- Closes the underside of a quadcopter's body frame and ties its corners together.
- Datum: body centre, nose toward −y.
- The frame above has upright arm faces 205 mm out on the diagonals, side walls at x ±135, and an open bay between x ±62 from y 70 aft. It holds 4 mm dowels at (±142.1, ±142.1) and (±131, ±17.5), and twenty M3 threads round its rim.
- Pull, outward: 1.3 kN at each corner dowel in flight; 0.45 kN at each side dowel in landing.
- Payload: 7.7 kg on four hangers, M3 at x ±73.5 and ±85.5, y −143 and 113.
- Also carried, by M3: power board, 86 x 68 mm pattern at (0, −27); autopilot, 84 x 34 at (0, −120); radio, (109, −45) and (109, 25); rangefinder, (55, −162 ±9); beacon, (60, −2 ±14); four posts, (±97, −107) and (±118, 64). A 28 x 10 mm socket passes through at (0, 48), with M3 screws at x ±19.5. Leads of 2 to 2.5 mm pass through at the middles of rangefinder and beacon, and at the four lamps stuck on below, (±125.9, −125.9) and (±127, 69).
- Outdoors; 150 a year.

This plate works in tension, so it is flat 7075 sheet, 1.5 mm thick. At a corner dowel, 1.3 kN on 4 x 1.5 mm is about 217 MPa of bearing pressure, well under the alloy's yield.

The edge matters more. Cut flush with the arm face, the plate would end 3.8 mm from the dowel's centre. Ears carry it 4.8 mm past the arm faces and 3.8 mm past the side walls, which leaves 8.8 and 7.8 mm, about two diameters. A 20 mm strip crosses the open bay and ties the rear corners.

Laser cutting gives outline and holes in one pass without tooling. It can't place dowel holes 402 mm apart closely enough to share load. Those are reamed through plate and frame together, then opened to 4.03 mm in the plate so that it slips on. The two stay a pair. Three drain holes let water out, and anodising protects the surface.

The part in FreeCAD (millimetres):

```python
"""Belly plate. The box's tie: eight dowels take the pull of arms and legs, and the screws clamp it on a bed of rigid flange sealant."""

import FreeCAD as App
import Part
from FreeCAD import Vector
from math import cos, radians, sin, sqrt

CLEAR = {2: 2.4, 3: 3.4, 4: 4.5, 5: 5.5, 6: 6.6}
BELLY_T = 1.5
SIDE_X, NOSE_X, NOSE_Y = 135, 62, -196
CHEEK, CHEEK_ANGLE = 184, 31  # the slanted walls beside the nose: distance from the centre, and their turn
BAY_X, BAY_Y, BACK_Y = 62, 70, 122  # the open bay aft
CORNER_R = 205
CORNER_W = 48
CORNER_PAD = 8
INSIDE_R = 6.2
BOSS_R = 3.2
PLATE_PLAY = 0.2
SCREW_EDGE, BELLY_LIP = 4.7, 2  # the belly's screws lie 1.5 d inside its edge: in the side walls further in, at nose and bay by a lip
WALL_SCREWS = [(s * x, y) for x, y in [(40, NOSE_Y + BOSS_R), (SIDE_X - SCREW_EDGE, -77), (BAY_X + BOSS_R, 102), (26, BAY_Y - BOSS_R)] for s in (1, -1)]  # in bosses
RIB_SCREW_Y = 30
CORNER_SCREW_Y = 11
SHEAR_D = 4
LEG_PIN_Y, LEG_EAR = 17.5, (11.5, 29)  # two dowels under each leg's wall, and the belly's ears there, from and to
BELLY_TIE = (92, 112)
POSTS = [(s * x, y) for x, y in [(97, -107), (118, 64)] for s in (1, -1)]
BELLY_DRAINS = [(0, -160), (-70, 50), (70, 50)]
LAMP_R = 178
TAIL_AT = (127, 69)
FINDER_AT, FINDER_SCREWS = (55, -162), 18
PAYLOAD_AT, PAYLOAD_SCREWS = (0, 48), 39
BOARD_AT = (0, -27)
BOARD_SCREWS = (86, 68)
PILOT_AT, PILOT_SCREWS = (0, -120), (84, 34)
RADIO_AT, RADIO_SCREWS = (109, -10), 70
BEACON_AT, BEACON_SCREWS = (60, -2), 28  # under the belly, where its antenna sees the ground
ARM_ANGLES = (-45, 45, 135, 225)
FLANGE_X = 5
SOCKET_PLATE = (58, 4)
LEG_RIB = 8
RAIL_X = 74.5
HANGER_Y = (-143, 113)
HANGER_SCREWS = (-1, 11)


def rounded(points, inset=0):
    """The face inside a counterclockwise outline of (x, y, corner radius), moved inwards by inset."""
    arcs = []
    for i, (x, y, r) in enumerate(points):
        corner = Vector(x, y, 0)
        before = (corner - Vector(*points[i - 1][:2], 0)).normalize()
        after = (Vector(*points[(i + 1) % len(points)][:2], 0) - corner).normalize()
        n1, n2 = Vector(-before.y, before.x, 0), Vector(-after.y, after.x, 0)
        if before.cross(after).z < 0:  # an inner corner has its centre outside
            r = -r
        centre = corner + (n1 + n2) * (r / (1 + n1.dot(n2)))
        arcs.append([centre - n * (r - inset) for n in (n1, (n1 + n2).normalize(), n2)])
    edges = []
    for arc, following in zip(arcs, arcs[1:] + arcs[:1]):
        edges.append(Part.Arc(*arc).toShape())
        edges.append(Part.LineSegment(arc[2], following[0]).toShape())
    return Part.Face(Part.Wire(edges))


def both_sides(points):
    """An outline from its +x half."""
    return points + [(-x, y, r) for x, y, r in points[::-1]]


def grid(at, steps):
    return [(at[0] + i * steps[0] / 2, at[1] + j * steps[1] / 2) for i in (-1, 1) for j in (-1, 1)]


def on_arm(angle, x, y=0):
    """A point x out along an arm and y beside it."""
    a = radians(angle)
    return (x * cos(a) - y * sin(a), x * sin(a) + y * cos(a))


SHEAR_PINS = [on_arm(a, CORNER_R - CORNER_PAD / 2) for a in ARM_ANGLES] + grid((0, 0), (2 * SIDE_X - LEG_RIB, 2 * LEG_PIN_Y))
RIM_SCREWS = WALL_SCREWS + grid((0, 0), (2 * (SIDE_X - SCREW_EDGE), 2 * RIB_SCREW_Y)) + \
             [on_arm(a, CORNER_R - CORNER_PAD / 2, s * CORNER_SCREW_Y) for a in ARM_ANGLES for s in (1, -1)]
HANGER_HOLES = [(s * (RAIL_X + x), y) for s in (1, -1) for y in HANGER_Y for x in HANGER_SCREWS]
BOARD_HOLES = grid(BOARD_AT, BOARD_SCREWS)
UNIT_HOLES = grid(PILOT_AT, PILOT_SCREWS) + [(RADIO_AT[0], RADIO_AT[1] + s * RADIO_SCREWS / 2) for s in (1, -1)]
BELOW_HOLES = [(PAYLOAD_AT[0] + s * PAYLOAD_SCREWS / 2, PAYLOAD_AT[1]) for s in (1, -1)] + \
              [(x, y + s * step / 2) for (x, y), step in ((FINDER_AT, FINDER_SCREWS), (BEACON_AT, BEACON_SCREWS)) for s in (1, -1)]
LAMPS = [on_arm(a, LAMP_R) for a in (ARM_ANGLES[0], ARM_ANGLES[3])]
TAIL_LAMPS = [(s * TAIL_AT[0], TAIL_AT[1]) for s in (1, -1)]


def belly_plan():
    """The frame's outline, with the tie across the bay. Ears under the arm flanges and the leg sockets keep the dowels 2 d from the edge"""
    a = radians(CHEEK_ANGLE)
    cheek = lambda x: (x, (x * sin(a) - CHEEK) / cos(a))
    w = CORNER_W / sqrt(2)  # the arm corners' sides run along y = x +- w, and mirrored
    flange = lambda angle: [(*on_arm(angle, CORNER_R + FLANGE_X, s * CORNER_W / 2), 2) for s in (-1, 1)]
    ear_x = SIDE_X + SOCKET_PLATE[1]
    ear = lambda low, high: [(SIDE_X, low, 1.5), (ear_x, low, 2), (ear_x, high, 2), (SIDE_X, high, 1.5)]
    half = [
        (NOSE_X, NOSE_Y - BELLY_LIP, 2),
        (*cheek(NOSE_X), INSIDE_R),
        (*cheek((CHEEK - w * cos(a)) / (sin(a) + cos(a))), INSIDE_R),
        *flange(-45),
        (SIDE_X, w - SIDE_X, INSIDE_R),
        *ear(-LEG_EAR[1], -LEG_EAR[0]),
        *ear(*LEG_EAR),
        (SIDE_X, SIDE_X - w, INSIDE_R),
        *flange(45),
        (BACK_Y - w, BACK_Y, INSIDE_R),
        (BAY_X, BACK_Y, 2),
        (BAY_X, BELLY_TIE[1], 1.5),
    ]
    return rounded(both_sides(half), PLATE_PLAY)


def hole(at, radius):
    return Part.makeCylinder(radius, BELLY_T + 2, Vector(at[0], at[1], -1))


def window(x, low, high, r):
    """A cutter for a rounded opening, x to each side of the middle."""
    face = rounded(both_sides([(x, low, r), (x, high, r)]))
    return face.translated(Vector(0, 0, -1)).extrude(Vector(0, 0, BELLY_T + 2))


plate = belly_plan().extrude(Vector(0, 0, BELLY_T))

cuts = [window(BAY_X - BELLY_LIP, BAY_Y + BELLY_LIP, BELLY_TIE[0], 8)]
cuts += [hole(p, CLEAR[3] / 2) for p in RIM_SCREWS + POSTS + HANGER_HOLES + BOARD_HOLES + UNIT_HOLES + BELOW_HOLES + BELLY_DRAINS]
cuts += [hole(p, (SHEAR_D + 0.03) / 2) for p in SHEAR_PINS]
cuts += [hole(p, 3) for p in [FINDER_AT, BEACON_AT] + LAMPS + TAIL_LAMPS]
cuts.append(window(29 / 2, PAYLOAD_AT[1] - 11 / 2, PAYLOAD_AT[1] + 11 / 2, 3.2))

result = plate.cut(cuts)
Part.show(result)
```
